Two steel posts carry a robot's lift, and this piece ties their heads together and holds the upper end of the ball screw. Measured from the robot's axis, the heads span y = 83 to 101 on both sides, with M5 threads at x = -16, 0 and 16, y = 92. The screw stands at x = 74, y = 0; its bearing housing is 36 mm across, and a 28 mm nut rises into it. A carriage 94 × 136 mm passes up the middle, with a motor hanging out to x = -92. Under its deck is a round boss, 101 mm across and centred on the robot's axis, which comes down to 4 mm above the heads when the lift is at the bottom. Guide rails and blocks, up to 32 wide, rise 3 mm above the heads inside y = 84. There is 17 mm of height and a radius of 105 mm. The end stop pushes up with 700 N at the screw. We need 300 a year.

The motor's path rules out a closed ring, so the bridge is a horseshoe, open towards -x. It is 15 mm S235 plate, cut by laser to a 103 mm outside radius. The opening is 104 × 152 mm with 20 mm corners. Over the rails and blocks the inner edge steps back to y = 85.

Steel is chosen for stiffness. Each leg takes 350 N. Its weakest place is at the nearest post screw, 58 mm from the load along x, where the counterbored hole leaves a section modulus of about 300 mm³. Bending there is 350 × 58 / 300 = 68 N/mm², against a yield of 235.

The housing's seat is milled 36 mm across and 6 deep over a 30 mm hole that passes the nut. Six counterbored 5.5 mm holes take the post screws. There are no dowels: the ball screw centres the bridge before it is tightened.

The model, in CadQuery:

```python
"""Top bridge. Ties the posts' heads into a portal. It has no dowel: the screw centres it, with the nut at the top, before it is tightened."""

import cadquery as cq

CLEARANCE = {2.5: 2.9, 3: 3.4, 4: 4.5, 5: 5.5, 6: 6.6}
COUNTERBORE = {3: 6.2, 4: 8, 5: 9.5, 6: 11}
LEAD_IN = 0.5
POST_W = 50
POST_Y = 83
POST_T = 18
POST_MID = POST_Y + POST_T / 2
POST_HEAD_SCREWS = (-16, 0, 16)
BLOCK_W = 32
BRIDGE_T, BRIDGE_R, BRIDGE_GAP_X, BRIDGE_GAP_Y, BRIDGE_NOTCH_Y = 15, 103, 52, 76, 85
NUT_WAY_D = 30
TOP_HOUSING_D = 36
TOP_HOUSING_SINK = 6
SCREW_X = 74


def at_posts(xs):
    return [(x, s * POST_MID) for s in (1, -1) for x in xs]


bridge = cq.Workplane("XY").circle(BRIDGE_R).extrude(BRIDGE_T)
for x, half in ((-POST_W / 2, BRIDGE_R), (BLOCK_W / 2 + 2, BRIDGE_NOTCH_Y)):
    bridge = bridge.cut(
        cq.Workplane("XY")
        .box(BRIDGE_R, 2 * half, BRIDGE_T, centered=(False, True, False))
        .translate((x - BRIDGE_R, 0, 0))
    )

gap = (
    cq.Workplane("XY")
    .box(2 * BRIDGE_GAP_X, 2 * BRIDGE_GAP_Y, BRIDGE_T, centered=(True, True, False))
    .edges("|Z")
    .fillet(20)
)

# The corners at which the outline kinks all lie at the notch's side or behind it.
bridge = (
    bridge.cut(gap)
    .edges("|Z")
    .filter(lambda e: e.Center().x < BLOCK_W / 2 + 3)
    .fillet(3)
)

bridge = (
    bridge.faces(">Z")
    .workplane(origin=(0, 0, 0))
    .pushPoints([(SCREW_X, 0)])
    .cboreHole(NUT_WAY_D, TOP_HOUSING_D, TOP_HOUSING_SINK)
    .faces(">Z")
    .edges(cq.selectors.NearestToPointSelector((SCREW_X, 0, BRIDGE_T)))
    .chamfer(LEAD_IN)
    .faces(">Z")
    .workplane(origin=(0, 0, 0))
    .pushPoints(at_posts(POST_HEAD_SCREWS))
    .cboreHole(CLEARANCE[5], COUNTERBORE[5], 5.5)
)

result = bridge
```
